Close the open top of an aircraft's tail fin against rain. With the rudder's hinge line as datum, the fin's top section starts 247 mm ahead and is 44 mm thick; from the leading edge each side follows arcs of 8 mm radius through 55°, 60 mm through 23° and 270 mm through 12°, then runs flat. Its skins are 2 mm ABS and run back to 12 mm ahead of the hinge, and a wooden spar lies between 57 and 32 mm ahead of the hinge. The rudder has a round nose of 20 mm radius, swings 25° each way and stands 3.5 mm higher than the fin's top. There are two fins, so 12 are made a year.

The rudder rises past the fin's top, so a lid as long as the skins would foul it. I end the cap 23 mm ahead of the hinge line. The rudder's nose is round about its hinge, so the gap stays 3 mm at every angle.

Ahead of that, the outline is the fin's own outer section, flush with the skins. The cap is 224 mm long.

ABS suits the job because the skins are ABS: the joint can be solvent-welded, and both grow alike in the sun. The skins are only 2 mm thick at the edge, so the spar's end gives a further bonding face near the back.

A flat sheet 4 mm thick, cut by laser, spans the 40 mm opening without a rib under it. It needs no holes or screws.

The model, in build123d:

```python
"""Fin cap. x runs aft, with the rudder's hinge line at x = 2660; the underside lies on z = 0."""

import math
from build123d import *

Z = Vector(0, 0, 1)
LOW = (Align.CENTER, Align.CENTER, Align.MIN)
TIP_RIB_T = 4
NOSE_R = 20
TAIL_HINGE_Y = 2660
TAIL_NOSE = ((8, -55), (60, -23), (270, -12))
FIN_Y = 2280
FIN_H = 480
FIN_SWEEP = 15.5


def way(degrees):
    return Vector(math.cos(math.radians(degrees)), math.sin(math.radians(degrees)))


def on(point, out=Z, across=None):
    """A place whose z points out of the face."""
    return Location(Plane(Vector(point), x_dir=across, z_dir=out))


def curve(start, heading, steps, left=0, to=None):
    """Lines (a length) and arcs (radius, turn) that run on tangentially, set off to the left; a last line runs to x = to."""
    p, edges = Vector(start) + way(heading + 90) * left, []
    for step in steps:
        if isinstance(step, tuple):
            radius = math.copysign(step[0], step[1]) - left
            centre = p + way(heading + 90) * radius
            edges.append(Edge.make_three_point_arc(p, *(centre - way(heading + 90 + step[1] * f) * radius for f in (0.5, 1))))
            heading += step[1]
        else:
            edges.append(Edge.make_line(p, p + way(heading) * step))
        p = edges[-1] @ 1
    return edges + ([Edge.make_line(p, p + way(heading) * ((to - p.X) / way(heading).X))] if to else [])


def between(first, second):
    """The face between two curves that run side by side."""
    ends = [(first[0] @ 0, second[0] @ 0), (first[-1] @ 1, second[-1] @ 1)]
    return Face(Wire([*first, *second, *(Edge.make_line(a, b) for a, b in ends if (a - b).length > 1e-4)]))


def pull(section, plane, start, end, mode=Mode.ADD):
    """Extrudes a section that lies in the plane from start to end along its normal."""
    return extrude([plane.offset(start) * face for face in section.faces()], amount=end - start, dir=plane.z_dir, mode=mode)


def drill(points, out, diameter, depth, pointed=False):
    with Locations(*(on(p, out) for p in points)):
        Cylinder(diameter / 2, depth, align=(Align.CENTER, Align.CENTER, Align.MAX), mode=Mode.SUBTRACT)
    if pointed:
        with Locations(*(on(Vector(p) - out * depth, -out) for p in points)):
            Cone(diameter / 2, 0, 0.3 * diameter, align=LOW, mode=Mode.SUBTRACT)


def at_z(points, z):
    return [(x, y, z) for x, y in points]


def tail_curve(leading, inset, back):
    return curve((leading, 0), 90, TAIL_NOSE, -inset, back)


def tail_section(leading, inset, back):
    upper = tail_curve(leading, inset, back)
    return between(upper, curve((leading, 0), -90, [(r, -turn) for r, turn in TAIL_NOSE], inset, back))


def fin_leading(z):
    return FIN_Y + z * math.tan(math.radians(FIN_SWEEP))


section = tail_section(fin_leading(FIN_H), 0, TAIL_HINGE_Y - NOSE_R - 3)
thickness = TIP_RIB_T
holes = ()

with BuildPart() as part:
    pull(section, Plane.XY, 0, thickness)
    for points, diameter in holes:
        drill(at_z(points, thickness), Z, diameter, thickness)

result = part.part
```
